Top cover of a toy tarantula, 100,000 a year; it must feel hairy. Datum: floor under the drive axle; x forward, y left, z up, mm.

Lower shell: seam at z 20 ahead of x −16, z 43 behind −52, an S between. Width there: abdomen 88, waist 61 (x −17), thorax 72. Two fangs reach x 74, two spinnerets −102.

Screws, 2.2, from below: (31.5, ±33.2) meeting at z 20; (−22, ±23.4) at z 44; (−85.5, 0) at z 52. The last three tubes have 4.6 recesses.

Lever stubs, 5 × 4 at z 20, swing up to 13° each way about (36.3, ±23.9), (24.4, ±30.1), (9.3, ±25), (−8.4, ±28.2), headed 57, 78, 96, 118° outward.

Palp necks, 8 × 7, cross the wall at (57.5, ±23.5, 20). Two 3 mm LEDs face forward at y ±9, z 48.

Clear the gearbox to z 51.2 and wires to z 75; stay below 85.

The cover carries nothing heavier than two LEDs, so a domed skin of 1 mm is enough. I mould it in ABS, which takes thread-forming screws, and flock it with nylon for the hair. The skin leans 1.5° for release and tops out at z 78, over the wiring.

Five bosses hang from the roof to the screw positions, with 1.75 mm pilots. The rear three are 4.4 mm across and enter the 4.6 mm recesses, which locates the shells. The front two end flush at the seam.

Hoods 7 mm high cover the lever stubs. They are 12.6 to 15.6 mm wide, so the stubs can swing. The palps' holes are split at the seam, so closing the shells traps the necks without a fastener.

Each eye has a thick pad with a flat seat at x 47.9 for the LED's flange and a 3.1 mm hole for glue. These holes run forward, across the mould's opening, and need a slide.

The model, in CadQuery:

```python
"""Upper shell."""

import math
import cadquery as cq

LEFT, RIGHT = 1, -1
SIDES = (LEFT, RIGHT)
UPPER, LOWER = 1, -1
ROUND_DRAFT, SKIN_DRAFT = 1, 1.5  # bosses and holes, outer skin
WALL, BACK_WALL = 1.2, 1  # the upper shell is a dome and carries nothing, so it is thinner
SEAM_THORAX, SEAM_ABDOMEN = 20, 43  # heights of the seam between the shells
SEAM_RAMP = (-52, -16)
TRUNK = (((-95.5, 44, 7, 78, 2.2, 2.1), (-54, 44, 7, 78, 2.2, 2.1), (-44, 43, 7, 77, 2.4, 2.2), (-34, 39.5, 7, 74.5, 2.6, 2.3),
          (-25, 34.5, 7, 70, 2.7, 2.5), (-17, 30.5, 7, 61.5, 2.8, 2.7), (-9, 32, 6.8, 51, 2.8, 2.8), (2, 34.5, 6.5, 56, 2.8, 2.9),
          (18, 36, 6, 60, 2.8, 3), (58, 36, 6, 59, 2.8, 3)), ((41.5, 2.1), (40, 2.8)))
FANG = (((46, 8.3, 14, 44, 2.1, 2.4), (57, 8.3, 12, 43, 2.1, 2.4), (66, 8.3, 8.5, 38, 2.1, 2.4), (74.5, 8.3, 8.5, 31, 2.1, 2.4)), ((4, 2), (9, 2)))
FANG_Y = 7.6
SPINNERET = (((-102, 4.2, 39, 48, 2, 2), (-90, 4.6, 38, 49, 2, 2)), ((4.5, 2), (2.5, 2)))
SPINNERET_Y = 3.9
EYE_Y, EYE_Z, EYE_SEAT = 9, 48, 47.9  # 3 mm LEDs
LED_D = 3
SHELL_PILOT = 1.75
SHELL_BOSS = 4.4
FRONT_SCREW = (31.5, 33.2)
FRONT_PILOT_TOP = 28
WELLS = (((-22, 23.4), 44), ((-22, -23.4), 44), ((-85.5, 0), 52))  # place, and height where the bosses meet
PILOT_DEPTH = 9
PAIRS = range(4)
PIVOTS = ((36.3, 23.9), (24.4, 30.1), (9.3, 25), (-8.4, 28.2))
HEADINGS = (57, 78, 96, 118)
LEVER_REACH = (12.5, 10.5, 14.5, 8)
SOCKET_HALF = (7.8, 6.3, 6.5, 6.3)
SOCKET_DEEP = (10.5, 9.5, 9.5, 10)
SOCKET_HOOD, SOCKET_LENGTH, SOCKET_SETBACK, SOCKET_LEAN = 7, 15, 1.8, 3
PALP_AT, PALP_HEADING, PALP_SOCKET = (57.5, 23.5), 3, (6.5, 8.5)
GLUE_GAP = 0.05
PALP_NECK = (8, 7)
ROUND_SLOPE = math.tan(math.radians(ROUND_DRAFT))


def polar(radius, angle, centre=(0, 0)):
    return centre[0] + radius * math.cos(math.radians(angle)), centre[1] + radius * math.sin(math.radians(angle))


def seam(x):
    """Height of the seam between the shells."""
    t = min(max((x - SEAM_RAMP[0]) / (SEAM_RAMP[1] - SEAM_RAMP[0]), 0), 1)
    return SEAM_ABDOMEN + (SEAM_THORAX - SEAM_ABDOMEN) * t * t * (3 - 2 * t)


def beyond_seam(side, shift=0.0, reach=140):
    """All that lies above (UPPER) or below (LOWER) the seam."""
    (rear, front), third = SEAM_RAMP, (SEAM_RAMP[1] - SEAM_RAMP[0]) / 3
    high, low, far = SEAM_ABDOMEN + shift, SEAM_THORAX + shift, SEAM_THORAX + side * reach
    return (
        cq.Workplane("XZ", origin=(0, reach, 0))
        .bezier([(rear, high), (rear + third, high), (front - third, low), (front, low)])
        .polyline([(front, low), (reach, low), (reach, far), (-reach, far), (-reach, high), (rear, high)])
        .close()
        .extrude(2 * reach)
        .val()
    )


def between(xs, values, x):
    """The value at x on a smooth curve that passes through the given ones and never overshoots them."""
    rates = [(b - a) / (q - p) for a, b, p, q in zip(values, values[1:], xs, xs[1:])]
    slopes = [rates[0], *(2 * p * q / (p + q) if p * q > 0 else 0 for p, q in zip(rates, rates[1:])), rates[-1]]
    k = min(max(sum(p <= x for p in xs) - 1, 0), len(xs) - 2)
    step = xs[k + 1] - xs[k]
    t = (x - xs[k]) / step
    return (1 - t) ** 2 * ((1 + 2 * t) * values[k] + t * step * slopes[k]) + t * t * ((3 - 2 * t) * values[k + 1] + (t - 1) * step * slopes[k + 1])


def spaced(points, count):
    """So many points at even steps along a fine chain of points."""
    run = [0]
    for a, b in zip(points, points[1:]):
        run.append(run[-1] + math.dist(a, b))
    found = []
    for k in range(count):
        s = run[-1] * k / (count - 1)
        i = min(sum(r <= s for r in run), len(run) - 1)
        t = (s - run[i - 1]) / (run[i] - run[i - 1])
        found.append(tuple(a + (b - a) * t for a, b in zip(points[i - 1], points[i])))
    return found, run[-1]


def arch(x, half, base, crown, fullness, slope):
    """A half section across X from its widest line at base to its crown; it leans in by slope, the draft."""
    lean = min(slope * abs(crown - base), 0.5 * half)
    turns = [k * math.pi / 200 for k in range(201)]
    rises = [abs(math.sin(t)) ** (2 / fullness) if 0 < k < 200 else 0 for k, t in enumerate(turns)]
    fine = [(x, (half - lean * r) * math.copysign(abs(math.cos(t)) ** (2 / fullness), math.cos(t)), base + (crown - base) * r) for t, r in zip(turns, rises)]
    points, length = spaced(fine, 15)
    points = [cq.Vector(*p) for p in points]
    ways = [cq.Vector(0, -lean, way * (crown - base)).normalized() * (length / 14) for way in (1, -1)]
    curve = cq.Edge.makeSpline(points, tangents=ways, parameters=list(range(15)), scale=False)
    return cq.Wire.assembleEdges([curve, cq.Edge.makeLine(points[-1], points[0])])


def body(shape, side, inset, past):
    """The upper or lower half of a lofted shape, inset from its skin; it reaches a little past the seam."""
    rows, ends = shape
    xs, halves, lows, highs, full_low, full_high = zip(*rows)
    first, last = xs[0] + inset, xs[-1] - inset

    def skin(x):
        into = [max(1 - max(far, 0) / depth, 0) for far, (depth, _) in zip((x - xs[0], xs[-1] - x), ends)]
        left = math.prod((1 - s**power) ** (1 / power) for s, (_, power) in zip(into, ends))
        return between(xs, halves, x) * left, side * (seam(x) + (between(xs, highs if side == UPPER else lows, x) - seam(x)) * left)

    def inner(x):
        near = [(skin(x + inset * math.sin(t)), inset * math.cos(t)) for t in (k * math.pi / 24 for k in range(-12, 13) if inset or not k)]
        return x, min(s[0] - d for s, d in near), side * min(s[1] - d for s, d in near)

    fine = [inner(first + (last - first) * (1 - math.cos(k * math.pi / 300)) / 2) for k in range(301)]
    fine = [p for p in fine if p[1] > 0.12 * max(halves) and side * (p[2] - seam(p[0])) > 0.4]
    stations, _ = spaced(fine, min(max(round((last - first) / 3), 16), 48))
    sections = []
    for k, (x, half, crown) in enumerate(stations):
        a, b = stations[max(k - 1, 0)], stations[min(k + 1, len(stations) - 1)]
        steep = min(math.hypot(1, (b[1] - a[1]) / (b[0] - a[0])), 4)
        fullness = between(xs, full_high if side == UPPER else full_low, x)
        sections.append(arch(x, half, seam(x) - side * past, crown, fullness, math.tan(math.radians(SKIN_DRAFT)) * steep))
    return cq.Solid.makeLoft(sections)


def socket(mouth, heading, half, deep, side, inset, past, out):
    """Half of a leg's or palp's socket; its mouth leans back for draft, and lies further out by out."""
    section = arch(0, half - inset, -side * past, side * (deep - inset), 2.3, math.tan(math.radians(SKIN_DRAFT)))
    ends = [section.moved(cq.Location((x, 0, 0), (0, 1, 0), -side * SOCKET_LEAN)) for x in (inset - SOCKET_LENGTH, out)]
    return cq.Solid.makeLoft(ends, True).moved(cq.Location((*mouth, SEAM_THORAX), (0, 0, 1), heading))


def bulges(side, inset, past, out):
    """Fangs, spinnerets and sockets of one shell; the leg sockets reach further out by out."""
    found = []
    for hand in SIDES:
        step = 0.05 * (hand == RIGHT)
        found += [body(shape, side, inset, past + step).moved(cq.Location((0, hand * y, 0))) for shape, y in ((FANG, FANG_Y), (SPINNERET, SPINNERET_Y))]
        deep = PALP_SOCKET[1] if side == LOWER else SOCKET_HOOD
        found.append(socket((PALP_AT[0], hand * PALP_AT[1]), hand * PALP_HEADING, PALP_SOCKET[0], deep, side, inset, past + 0.1, -inset))
        for k in PAIRS:
            x, y = polar(LEVER_REACH[k] - SOCKET_SETBACK, HEADINGS[k], PIVOTS[k])
            deep = SOCKET_DEEP[k] if side == LOWER else SOCKET_HOOD
            found.append(socket((x, hand * y), hand * HEADINGS[k], SOCKET_HALF[k], deep, side, inset, past + 0.15 + 0.05 * k, out))
    return found


def hull(side, inset=0.0, out=0.0):
    """One shell as a solid, inset from the skin."""
    past = 0.4 + inset / 2
    return body(TRUNK, side, inset, past).fuse(*bulges(side, inset, past + 0.05, out))


def within(side):
    """All that lies inside the middle of one shell's wall, or over its seam: bosses and ribs end on it."""
    return hull(side, (WALL if side == LOWER else BACK_WALL) / 2).fuse(beyond_seam(-side, side * 0.2))


def taper_pin(at, d, z0, z1, d1=None):
    """An upright round pin or hole from z0 to z1; it narrows toward z1 by the draft, or to d1."""
    length = abs(z1 - z0)
    end = d1 / 2 if d1 else d / 2 - length * ROUND_SLOPE
    place = cq.Location(cq.Plane(origin=(*at, z0), xDir=(0.8, 0.6, 0), normal=(0, 0, z1 - z0)))
    pin = cq.Solid.makeCylinder(d / 2, length) if end == d / 2 else cq.Solid.makeCone(d / 2, end, length)
    return pin.moved(place)


def boss(at, d, root, tip):
    """An upright boss, d across at its tip."""
    return taper_pin(at, d + 2 * abs(tip - root) * ROUND_SLOPE, root, tip, d)


def pilot(at, d, mouth, end):
    """A cored hole, d across half way down."""
    return taper_pin(at, d + abs(end - mouth) * ROUND_SLOPE, mouth, end)


def bore(at, d, z0, z1):
    return taper_pin(at, d, z0, z1, d)


def block(xs, ys, zs):
    return cq.Solid.makeBox(*(abs(b - a) for a, b in (xs, ys, zs)), cq.Vector(min(xs), min(ys), min(zs)))


def span(middle, size):
    return middle - size / 2, middle + size / 2


def both_sides(*points):
    return [(x, hand * y) for x, y in points for hand in SIDES]


def palp_holes():
    hole = cq.Workplane("YZ", origin=(-2 * WALL, 0, 0)).ellipse(*(size / 2 for size in PALP_NECK)).extrude(4 * WALL).val()
    return [hole.moved(palp_place(hand)) for hand in SIDES]


def eye_hole(hand, to):
    return cq.Solid.makeCylinder(LED_D / 2 + GLUE_GAP, to - EYE_SEAT, cq.Vector(EYE_SEAT, hand * EYE_Y, EYE_Z), cq.Vector(1, 0, 0))


def palp_place(hand):
    return cq.Location((PALP_AT[0], hand * PALP_AT[1], SEAM_THORAX), (0, 0, 1), hand * PALP_HEADING)


front, top = both_sides(FRONT_SCREW), TRUNK[0][1][3]

fittings = [boss(at, SHELL_BOSS, top, foot) for at, foot in WELLS]
fittings += [boss(at, SHELL_BOSS + 0.1, top, SEAM_THORAX + 1) for at in front]
fittings += [block((EYE_SEAT, EYE_SEAT + 9), span(hand * EYE_Y, 5), (EYE_Z - 2.6, top)) for hand in SIDES]
fittings = cq.Compound.makeCompound(fittings).intersect(within(UPPER))

holes = [*palp_holes(), *(eye_hole(hand, EYE_SEAT + 9) for hand in SIDES)]
holes += [pilot(at, SHELL_PILOT, foot - 1, foot + PILOT_DEPTH) for at, foot in WELLS]
holes += [pilot(at, SHELL_PILOT, SEAM_THORAX - 1, FRONT_PILOT_TOP) for at in front]

shell = (
    hull(UPPER)
    .cut(hull(UPPER, BACK_WALL, 3))
    .fuse(*fittings.Solids(), *(bore(at, SHELL_BOSS - 0.1, SEAM_THORAX - 0.1, SEAM_THORAX + 3) for at in front))
    .cut(beyond_seam(LOWER))
    .cut(*holes)
)

result = cq.Workplane(obj=shell)
```
